One side of a palletizer's hollow column, 300 × 300 mm outside. Heights from the foot plate, depths from the rear face.

- Welded neighbours: the foot plate below; a gusset behind, 126 to 138 mm out, 430 high; a front wall 276 wide whose back lies at depth 295; a rear wall 208 wide, at depths 2 to 7.
- Cross plates inside carry nuts at heights 570, 1,140, 1,710, 2,280, 2,850 and 3,408, for M6 screws from outside at depths 50 and 250. The column ends at 3,430.
- A 2 mm rear cover is held by M5 screws 118 mm from the column's middle, at those six heights and at 515. Two more sit 113 mm out, at 30 and 190.
- A cable-chain bracket takes two M5 screws at depth 60, heights 1,886 and 1,922. An earth screw M5 sits at depth 40, height 250.
- Load: 1.7 kN m of sideways bending from the beam; the column may lean about 1 mm.
- Wiped with damp cloths, never repainted. 20 a year.

Bare 304 needs no paint and welds to the other walls. The piece is laser-cut from 5 mm sheet and folded twice into a channel 293 deep and 3,430 long.

Stiffness sets the section. Two 5 mm side walls, 147.5 mm from the column's middle, give most of its 8.6 × 10⁷ mm⁴. Under 1.7 kN m the column leans about 0.45 mm at 3 m.

The flanges reach 46 mm inward. In front they give the guide wall a lap to weld to; behind, their edges meet the rear wall. The rear flange also has room for nine M5 threads for the covers, and 5 mm of metal holds them without nuts. Twelve 6.6 mm holes in the side pass the cross plates' screws. Three more M5 threads take the chain bracket and the earth wire.

The model, in FreeCAD:

```python
"""Right channel."""

import FreeCAD as App
import Part
from FreeCAD import Vector

CLEAR = {4: 4.5, 5: 5.5, 6: 6.6, 8: 9, 10: 11, 12: 13.5, 16: 17.5, 20: 22}
edge_break = 0.3  # of the cut edges that a hand meets, on pieces too large for the tumbler
col_w, col_d, col_h, col_t, col_r, col_lip, cover_t = 300, 300, 3430, 5, 7, 46, 2
col_gap = col_w / 2 - col_lip
row_pitch, row_count, cover_screw_x, top_row = 570, 5, 118, col_h - 22
rows = [row_pitch * (k + 1) for k in range(row_count)]
side_screw_ys = (50, 250)
back_start = 535
low_screw_x = 113
low_rows = (30, 190)
seam_row, column_earth = back_start - 20, (40, 250)
z_bracket_screws = [(60, 1886), (60, 1922)]
X, Y = Vector(1, 0, 0), Vector(0, 1, 0)


def at_x(x, points):
    return [(x, a, b) for a, b in points]


def holes(points, way, d, depth):
    return [Part.makeCylinder(d / 2, depth, Vector(*p), way) for p in points]


def rounded_block(x0, x1, y0, y1, r):
    """A block of the column's height, its two upright edges at x1 rounded."""
    block = Part.makeBox(x1 - x0, y1 - y0, col_h, Vector(x0, y0, 0))
    corners = [e for e in block.Edges
               if abs(e.CenterOfMass.x - x1) < 0.01 and abs(e.CenterOfMass.z - col_h / 2) < 0.01
               and e.BoundBox.ZLength > col_h / 2]
    return block.makeFillet(r, corners)


cover_screws = [(cover_screw_x, h) for h in (*rows, top_row)]
foot_cover_screws = [(x, h) for x, hs in ((low_screw_x, low_rows), (cover_screw_x, [seam_row])) for h in hs]
side_screws = [(y, h) for y in side_screw_ys for h in (*rows, top_row)]


def make_right_channel(edge=edge_break):
    """The right side of the column."""
    outside = rounded_block(col_gap, col_w / 2, cover_t, col_d - col_t, col_r + col_t)
    inside = rounded_block(col_gap - 10, col_w / 2 - col_t, cover_t + col_t, col_d - 2 * col_t, col_r)
    p = outside.cut(inside)
    # With no size, the piece stays as it is cut.
    if edge:
        p = p.makeChamfer(edge, [e for e in p.Edges if e.CenterOfMass.z > col_h - 0.01])
    return p.cut(
        holes(at_x(col_w / 2, side_screws), -X, CLEAR[6], col_t)
        + holes([(x, cover_t, h) for x, h in cover_screws + foot_cover_screws], Y, 5, col_t)
        + holes(at_x(col_w / 2, [*z_bracket_screws, column_earth]), -X, 5, col_t)
    )


result = make_right_channel()
Part.show(result)
```
